Between each two neighbouring legs of a drone's landing gear runs a brace that keeps them from spreading, with a pull of about 0.5 kN in a hard landing; crews also step on it, 800 N in the middle. At its height the legs' axes are 599.5 mm apart, and a clamp on each leg holds the brace's end in a socket whose mouth is 84 mm from that axis, with M4 cross bolts at 52 and 70 mm. It lives in mud and spray, and the yearly need is 4,000.

The boot decides the size, not the landing. Between the sockets' mouths 431 mm are free, so 800 N in the middle gives 86 N m. A 25 x 1.5 mm tube has 614 mm³, which makes 140 MPa. A 20 mm tube of the same wall would see 230 MPa, almost at the yield of 6061-T6. The landing pull adds only about 5 MPa.

Round tube has no weak side for a boot that comes from any angle. I saw it to 527.5 mm, which leaves each end 36 mm from the leg's axis, clear of the leg, with 48 mm inside the socket. Two 4.5 mm holes through each end take the bolts.

There is nothing to bend or join, so sawing and a drill jig are all it needs, then powder coat against the mud.

CAD program (OpenSCAD, mm):

```openscad
// Brace, along x with its middle at the origin; the legs' axes cross it at x = -299.7 and 299.7.

$fn = 96;

splay = 20;
foot_spread = 396;  // where a leg's line meets its skid's
foot_z = 23.5;
brace_z = 288;
brace_d = 25;
brace_wall = 1.5;
brace_gap = 36;
brace_bolts = [52, 70];
lean = tan(splay);
signs = [1, -1];
clearance = 4.5;  // M4
eps = 1;

// Half the distance between the legs at that height.
function leg_spread(z) = foot_spread - lean * (z - foot_z);

brace_half = leg_spread(brace_z) - brace_gap;

module brace_holes() {
    for (end = signs, x = brace_bolts)
        translate([end * (leg_spread(brace_z) - x), 0, 0])
            cylinder(d = clearance, h = brace_d + 2 * eps, center = true);
}

module brace() {
    difference() {
        rotate([90, 0, 90])
            linear_extrude(height = 2 * brace_half, center = true)
                difference() {
                    circle(d = brace_d);
                    circle(d = brace_d - 2 * brace_wall);
                }
        brace_holes();
    }
}

brace();
```
